- Closes the gap between a suction toy's chassis and the wall, along the short stretch between a wheel notch and the chassis corner.
- Sits on a flat land on the chassis rim that slopes outward and down at 45 degrees. The land's upper edge is 3.2 mm above the wall, and its face is 1.7 mm wide.
- The land is 13.4 mm long, measured from the corner. A tyre turns just beyond its far end, so nothing may pass that end.
- Under that end the chassis has a dam 1 mm thick, which throttles the air that leaks in there. Its face carries the land's slope on down to 1.1 mm above the wall, and its underside stays 0.6 mm off the wall.
- At the corner a like strip leaves at right angles on its own 45 degree land. The two must meet down to the wall.
- Pressure under the chassis is 900 Pa below the air outside. The strip slides over paint, tile and glass at about 0.4 m/s.
- It must follow small unevenness without lifting the chassis.
- 200,000 a year.

The strip has to seal by lying on the wall, yet hardly drag. The air outside presses it down by itself: 900 Pa on about 15.6 by 2.8 mm of free cloth, its mean length by its width, is only 0.04 N. So it can be very limp, and I use nonwoven cloth, die-cut flat, with adhesive along its upper edge. Plain nonwoven would let air through all over, so its outer face is coated airtight; with the coating it is 0.1 mm thick.

From the land's upper edge to the wall, down a 45 degree slope, is 3.2 / cos 45° = 4.5 mm, which sets the width. The upper edge is 13.4 mm long, like the land. At the corner the lower edge runs 3.2 mm further, because the skirt has spread that far when it reaches the wall; cut square, it would leave an open triangle there. The end at the tyre is square and stops with the land.

The model, in build123d:

```python
"""Short skirt, laid flat: x runs from the corner along the land's upper edge, y down the slope to the wall, z away from the land."""

import math
from build123d import *

DRAFT = 0.7  # degrees, on all moulded walls
AXLE_Y = 30
MODULE = 0.3
SECOND_TEETH = (30, 9)
OUTPUT_TEETH = 30
WHEEL_AT = (-MODULE * (OUTPUT_TEETH + SECOND_TEETH[1]), 0)  # the second gear stands between two output gears: the cranks' and the wheel's
CHASSIS_Y = 38
CHASSIS_RIM = 3.2
WHEEL_Y = AXLE_Y + WHEEL_AT[0]
NOTCH_Y = (WHEEL_Y - 6.3, WHEEL_Y + 6.3)
SKIRT_T = 0.1
SKIRT_FLARE = 45


def lean(height, draft=DRAFT):
    """How far a drafted wall leans over a height."""
    return abs(height) * math.tan(math.radians(draft))


def skirt_outline(long, first, last):
    """A flat strip along x that hangs from y = 0; its first or last end may be mitred to meet its neighbour."""
    wide, mitre = CHASSIS_RIM / math.cos(math.radians(SKIRT_FLARE)), lean(CHASSIS_RIM, SKIRT_FLARE)
    return [(0, 0), (long, 0), (long + mitre * last, wide), (-mitre * first, wide)]


SHORT_SKIRT = skirt_outline(CHASSIS_Y - NOTCH_Y[1], True, False)
outline = SHORT_SKIRT

with BuildPart() as strip:
    with BuildSketch():
        Polygon(*outline, align=None)
    extrude(amount=SKIRT_T)

result = strip.part
```
